Where a robot's upper arm meets its shoulder housing, a ring of screw heads must be covered against splashes and fingers. Measure from the housing's mouth.

- The housing has a Ø87 lip, 8.5 mm long, ending at a Ø97 shoulder.
- The arm's flange stands against the mouth and is Ø89; behind it the arm narrows to Ø70.5.
- Twelve M3 countersunk heads lie just below the lip's surface, centred 3.7 mm from the mouth.
- The cover goes on after the screws, without tools, from the arm's side. The arm's far end, Ø79, is still free then; the elbow housing, 112 mm across, is fitted there afterwards. A fitter must be able to move it aside to reach the screws.
- It should leave no step that catches a sleeve.
- One per arm, 600 a year, 0 to 45 °C, with some oil about.

A closed elastic ring needs no fastener and has no gap, so this is compression-moulded NBR, which also stands oil.

Its bore is Ø84.5, 2.5 mm under the lip, and it grips by its own stretch of 3%. A bore only half a millimetre under the lip would stretch by 0.6%, and that is too little: a usual moulding tolerance of ±0.5 mm can take all of it, and at 45 °C the rubber outgrows the aluminium by about 0.3 mm more. The ring would then sit loose and let splashes under. Of the 2.5 mm, the two together leave at least 1.7 mm.

The ring comes over the arm's far end before the elbow is fitted, so a torn one can be replaced only with the elbow off. To reach the lip it must pass the Ø89 flange, a stretch of 5%. For service it slides back the same way and rests on the slimmer arm.

The ring is moulded to the lip's full 8.5 mm, of which stretching takes about 0.1 mm, and covers all the heads. Beside the shoulder it is moulded to Ø95.5 and stretches to about Ø97.8, 0.4 mm proud. After 3 mm it tapers to Ø86.5 at the mouth, which stretches to about the flange's own diameter. A plain ring would leave a 4.4 mm step there. The crest of the taper is rounded to 2 mm.

CAD program (CadQuery, mm):

```python
"""Large collar, unstretched. z = 0 is the housing's mouth, and z points along the arm."""

import cadquery as cq

LEAD_IN = 0.5

port_d = 97
lip = 8.5
lip_d = 87
BAND_STRETCH = 1.25  # on the radius: 3% on the lip, more than moulding tolerance and warmth can take

r, inner = port_d / 2 + 0.5 - BAND_STRETCH, lip_d / 2 - BAND_STRETCH

piece = (
    cq.Workplane("XZ")
    .polyline([(inner, -lip), (r, -lip), (r, 3 - lip), (inner + 1, 0), (inner, 0)])
    .close()
    .revolve(360, (0, 0, 0), (0, 1, 0))
)
piece = piece.edges(cq.selectors.RadiusNthSelector(-1)).edges(">Z").fillet(2)
piece = piece.faces("<Z").edges(cq.selectors.RadiusNthSelector(-1)).fillet(LEAD_IN)

result = piece
```
